- Hangs a hook under a load cell, and guides a sliding grip that commands the lift.
- Distances downward from the cell's lower face. Cell: M12 thread, 18 mm deep, with a 3 mm pin across it 10 mm above the face.
- Hook adaptor: top face at 180 mm, M16 through, with a 5 mm pin across at 208 mm.
- Grip: two bushes of 20 mm bore, at 76–91 and 131–146 mm, travel ±4 mm. A 4 mm cross pin at 110 mm keys it. Its bore above and below the bushes is 26 mm.
- Two springs, 24 mm outside, 32 mm long as fitted, in that bore above and below the bushes. Each presses a 2 mm washer, slotted 16.4 mm, against a stop level with the bushes' outer ends.
- Pull: 2 kN; 5.5 kN with a snagged hook. Neither thread may work loose.
- 200 a year.

This piece carries the load past the grip, so a failure drops it. I turn it from one bar of 42CrMo4. The weakest place is the M12 thread where the pin crosses it: about 47 mm² are left, and 5.5 kN gives 118 MPa.

Both threads pull up against a shoulder and are then drilled and pinned. Flats 15 mm apart near the top take a spanner for that.

The middle is a 20 mm journal from 76 to 146 mm, where the bushes run. Beyond each end it drops to 16 mm, which lets the slotted washers go on from the side and leaves a step for them to rest on. The springs are so preloaded against the shaft, and the grip has a definite middle.

A 25 mm collar at 38 to 42 mm seats the upper spring and clears the grip's 26 mm bore; the adaptor's face seats the lower one. Above the collar the stem is 18 mm.

The part in OpenSCAD (millimetres):

```openscad
// Load shaft. M12 into the load cell, M16 into the hook adaptor; its collar seats the upper spring. z points up, and the cell's lower face lies at z = -80.

$fn = 96;

CELL_Z = [-80, -30];
CELL_STUD = 16;
LOAD_FLATS = 15;
FLATS_W = 8;
FLATS_AT = 6;
CELL_PIN = [3, 20];
CELL_PIN_AT = 10;
ADAPTOR_PIN = [5, 60];
CORE_ROOM = 26;
GRIP_BUSH = [20, 23, 15];
GRIP_PIN_Z = -190;
LOAD_D = 16;
LOAD_STEM = 18;
SPRING_L = 32;
SPRING_SEAT = -122;
SPRING_COLLAR = 4;
SEAT_WASHER = [16.4, 25.5, 2];
ADAPTOR_D = 62;
ADAPTOR_TOP = -260;
HOOK_THREAD = 40;
// on the load shaft, over the adaptor and inside it
HOOK_SHOULDER = 3;
HOOK_RELIEF = [13, 4];

function toward(from, to, distance) = from + distance * (to - from) / norm(to - from);

// The half section of a turned piece through [diameter, z], or [diameter, z, chamfer].
module section(corners) {
    n = len(corners);
    points = [for (c = corners) [c[0] / 2, c[1]]];
    polygon([
        for (k = [0 : n - 1])
            let (beside = [points[(k + n - 1) % n], points[(k + 1) % n]])
            each len(corners[k]) == 3
                ? [for (other = beside) toward(points[k], other, corners[k][2])]
                : [points[k]]
    ]);
}

CELL_PIN_Z = CELL_Z[0] + CELL_PIN_AT;
FLATS_Z = CELL_Z[0] - FLATS_AT;

// What is cut from both sides of a shaft.
module spanner_flats(across, width, z) {
    for (side = [-1, 1])
        translate([0, side * across, z])
            cube([2 * across, across, width], center = true);
}

module cross_hole(diameter, z) {
    translate([0, 0, z])
        rotate([0, 90, 0])
            cylinder(d = diameter, h = ADAPTOR_D, center = true);
}

// the shoulders of the shaft and of the grip's core
UPPER_SEAT = SPRING_SEAT - SPRING_L - SEAT_WASHER[2];
LOWER_SEAT = ADAPTOR_TOP + SPRING_L + SEAT_WASHER[2];
ADAPTOR_LOCK_Z = ADAPTOR_TOP - 28;

d = LOAD_D - 0.03;
journal = GRIP_BUSH[0] - 0.03;
collar = CORE_ROOM - 1;
top = CELL_Z[0];
end = ADAPTOR_TOP - HOOK_THREAD;
neck = HOOK_RELIEF[0];
relief = ADAPTOR_TOP - HOOK_RELIEF[1];
shoulder = ADAPTOR_TOP + HOOK_SHOULDER;
stem = SPRING_SEAT + SPRING_COLLAR;

module shaft() {
    difference() {
        rotate_extrude()
            section([
                [0, end], [d, end, 1.5], [d, relief], [neck, relief], [neck, ADAPTOR_TOP],
                [journal, ADAPTOR_TOP, 0.3], [journal, shoulder], [d, shoulder],
                [d, LOWER_SEAT], [journal, LOWER_SEAT], [journal, UPPER_SEAT], [d, UPPER_SEAT],
                [d, SPRING_SEAT], [collar, SPRING_SEAT, 0.3], [collar, stem, 1],
                [LOAD_STEM, stem], [LOAD_STEM, top, 0.5], [9.5, top], [9.5, top + 3],
                [12, top + 3], [12, top + CELL_STUD, 1.2], [0, top + CELL_STUD]
            ]);
        spanner_flats(LOAD_FLATS, FLATS_W, FLATS_Z);
        cross_hole(CELL_PIN[0], CELL_PIN_Z);
        cross_hole(4, GRIP_PIN_Z);
        cross_hole(ADAPTOR_PIN[0], ADAPTOR_LOCK_Z);
    }
}

shaft();
```
